Under the belly of a toy rover, a small wheel on each end of the driven cross shaft helps it over edges, and a child should be able to refit it off centre, by up to at least 10 mm, to make it paddle. Inboard from the end of the shaft, a hexagon 3 mm across flats and 3.46 mm over corners with a ring 0.6 mm wide turned down to 2.8 mm at 1.6 mm from its end, a loose sprocket must be held at 9 mm in every position, and a chain passes at 12.4 mm. The wheel must stay on without a separate fastener, carries 25 N when the belly rests on an edge, and takes a rubber ring of 28.6 mm relaxed bore, 2.7 mm foot and 3.6 mm cord, stretched 5 %; the shaft runs 43.3 mm above the floor, which the wheel must not touch on the level, and 200,000 are needed a year.

Refitting off centre means several sockets in one wheel. Besides the middle one there are six, in pairs at 5, 8.2 and 11.6 mm. With the tyre's 18.4 mm radius the farthest reaches 30 mm from the shaft, so 13 mm of air remains above the floor.

All seven sockets end at the same depth. Whichever is used bottoms on the shaft's end and holds the sprocket at 9 mm, and the idle ones stay 3.4 mm clear of the chain.

The grip is in the last 2.5 mm. There the socket's corners are blunted to a 3.26 mm circle, and the shaft's corners bite 0.1 mm into each, which then springs back into the shaft's ring. The flats carry the torque and can have draft.

The tyre sits in a groove 3.4 mm wide with full lips, since a paddling wheel scrubs sideways. That costs two slides in the ABS mould.

The part in CadQuery (millimetres):

```python
"""Middle wheel. The outer face is z = 0, the shaft's end comes to z = -1.5, and inboard is -z. Six sockets beside the middle one set it off centre as a crank; whichever is on the shaft keeps the sprocket in its place."""

from math import radians, sqrt, tan
import cadquery as cq

DRAFT = 1  # degree, between opposite flats of a socket
LEAN = tan(radians(DRAFT / 2))  # the draft of each flat
HEX = 3  # bright hexagon bar EN 10278, across flats
BITE = 0.2
RIB_PLAY = 0.04
HEX_SEAT = HEX + RIB_PLAY
HEX_BITE = 2 * HEX / sqrt(3) - BITE
HEX_LAND = 2.5
WHEEL_Y = 49
DISC_T = 1.6
HUB_L = 8
MID_Y = 51.5
MID_R = 15
MID_LIP = 16.1
MID_FACE = 13.8
MID_W = 6.6
MID_TYRE_Z = -3.8
CRANK_HOLES = [(5, 0), (-5, 0), (11.6, 0), (-11.6, 0), (0, 8.2), (0, -8.2)]
MID_SOCKET_TURN, MID_GROOVE = 7.5, 3.4
SHAFT_L = 100
HUB_TO = WHEEL_Y - HUB_L
MID_FLOOR = MID_Y - SHAFT_L / 2


def cone(z, way, r1, r2, height, at=(0, 0)):
    """A cone that starts with radius r1 at height z and goes up or down to radius r2."""
    return cq.Workplane(obj=cq.Solid.makeCone(r1, r2, height, cq.Vector(*at, z), cq.Vector(0, 0, way)))


def hex_bore(flats, land, end, turn=0):
    """A hexagonal bore with drafted flats: it measures flats across at the height land and widens down to end."""
    wide = flats + 2 * (land - end) * LEAN
    return (
        cq.Workplane("XY", origin=(0, 0, end))
        .transformed(rotate=(0, 0, turn))
        .polygon(6, 2 * wide / sqrt(3))
        .workplane(offset=land - end)
        .polygon(6, 2 * flats / sqrt(3))
        .loft(ruled=True, combine=True)
    )


hub, inside, land = MID_Y - HUB_TO, MID_R - 1.3, -MID_FLOOR - HEX_LAND
upper, lower = MID_TYRE_Z + MID_GROOVE / 2, MID_TYRE_Z - MID_GROOVE / 2

section = [(0, 0), (MID_FACE, 0), (MID_LIP, -1.1), (MID_LIP, upper), (MID_R, upper - 0.1), (MID_R, lower + 0.1), (MID_LIP, lower), (MID_LIP, -MID_W), (inside + 0.1, -MID_W), (inside, -DISC_T), (0, -DISC_T)]
rounded = (-1.1, upper - 0.1, lower + 0.1)  # heights of the rounded edges
wheel = (
    cq.Workplane("XZ")
    .polyline(section)
    .close()
    .revolve(360, (0, 0, 0), (0, 1, 0))
    .edges("%CIRCLE")
    .filter(lambda e: any(abs(e.Center().z - z) < 1e-3 for z in rounded))
    .fillet(0.6)
)

wheel = wheel.union(cone(-DISC_T, -1, 2.9, 2.7, hub - DISC_T))
for at in CRANK_HOLES:
    wheel = wheel.union(cone(-DISC_T, -1, 2.8, 2.7, hub - DISC_T, at))  # as long as the middle one

# the flats have draft down to the floor; the blunted corners that grip are straight
socket = (
    cq.Workplane("XY", origin=(0, 0, land))
    .circle(HEX_BITE / 2)
    .extrude(HEX_LAND)
    .union(cq.Workplane("XY", origin=(0, 0, -hub)).circle(HEX).extrude(hub + land))
    .intersect(hex_bore(HEX_SEAT, -MID_FLOOR, -hub, MID_SOCKET_TURN))
)
for at in [(0, 0), *CRANK_HOLES]:
    d = 1.4 if at == (0, 0) else 2.3
    mouth = (HEX + 0.8) / 2
    wheel = (
        wheel.cut(socket.translate((*at, 0)))
        .cut(cq.Workplane("XY", origin=(0, 0, -DISC_T - 1)).moveTo(*at).circle(d / 2).extrude(DISC_T + 1))
        .cut(cone(-hub, 1, mouth, mouth - 0.8, 0.8, at))
    )

for plane in ("XZ", "YZ"):
    wheel = wheel.cut(
        cq.Workplane(plane).polyline([(-0.3, 0), (0, -0.3), (0.3, 0)]).close().extrude(MID_FACE - 0.5, both=True)
    )

result = wheel
```
